A small gear pump runs both ways, so its two ports swap between pressure and suction. This piece must always join the suction port to the tank and shut off the pressure port, moved by nothing but the oil.

Along a 5 mm bore, from its middle:
- tank port, 3 mm, at 0;
- pump ports, 3 mm, at 5.3 on each side;
- the bore ends at 5.9 on each side and widens to 7 mm;
- flat stops at 9.5 on each side.

Pressure is up to 7.8 MPa. Toward or from the tank, 9 cm³/s must pass with less than 0.2 bar lost. Slip past the closed side costs lifting speed. It changes over at every reversal. 6,000 a year.

Two lands with a waist between them do the job. Pressure on one end pushes the spool 2 mm over; its near land then shuts that side off, and the waist joins the far port to the tank.

Each land runs from 2.9 to 5.3 mm from the middle. At rest they overlap the ports by 0.9 mm, so after 2 mm of travel the suction port is open by 1.1 mm. That window of about 2.3 mm² takes 9 cm³/s with some 0.13 bar. On the closed side 1.8 mm of land still lies between the tank port and the pressure, and the play is only 0.015 mm.

Waist and ends are 3 mm thick. The ends reach 7.5 mm from the middle and meet the stops, so the lands never do. The fit has to last, so the spool is turned in one chucking from 16MnCr5, then case hardened and ground. It is symmetrical and fits either way round.

The model, in CadQuery:

```python
"""Shuttle spool."""

import cadquery as cq

SPOOL_PLAY = 0.015  # of a ground spool that seals in its reamed bore
CARTRIDGE_NOSE = 9.5
COPPER_RING = (11.5, 8.2, 1)  # DIN 7603; it lies under the shoulder of the cartridge screwed into each end of the bore, whose nose is the flat stop
CARTRIDGE_IN = CARTRIDGE_NOSE - COPPER_RING[2]
COVER_H = 36
SHUTTLE_BORE, SHUTTLE_WAIST, SHUTTLE_LAND, SHUTTLE_TRAVEL = 5, 3, (2.9, 5.3), 2  # the pressure side pushes it over, and its waist joins the other side to the tank
SHUTTLE_END = COVER_H / 2 - CARTRIDGE_IN - SHUTTLE_TRAVEL
SHUTTLE_HALF = [(SHUTTLE_WAIST, SHUTTLE_LAND[0]), *[(SHUTTLE_BORE - SPOOL_PLAY, z) for z in SHUTTLE_LAND], (SHUTTLE_WAIST, SHUTTLE_LAND[1]), (SHUTTLE_WAIST, SHUTTLE_END)]


def half_section(outline, plane="XZ"):
    """The face between an outline's points, to revolve about the plane's upright axis."""
    return cq.Workplane(plane).polyline([(d / 2, z) for d, z in outline]).close()


def solid(outline):
    """An outline closed through the axis."""
    return [(0, outline[0][1]), *outline, (0, outline[-1][1])]


spool = half_section(solid([(d, -z) for d, z in reversed(SHUTTLE_HALF)] + SHUTTLE_HALF)).revolve(360, (0, 0, 0), (0, 1, 0))

result = spool
```
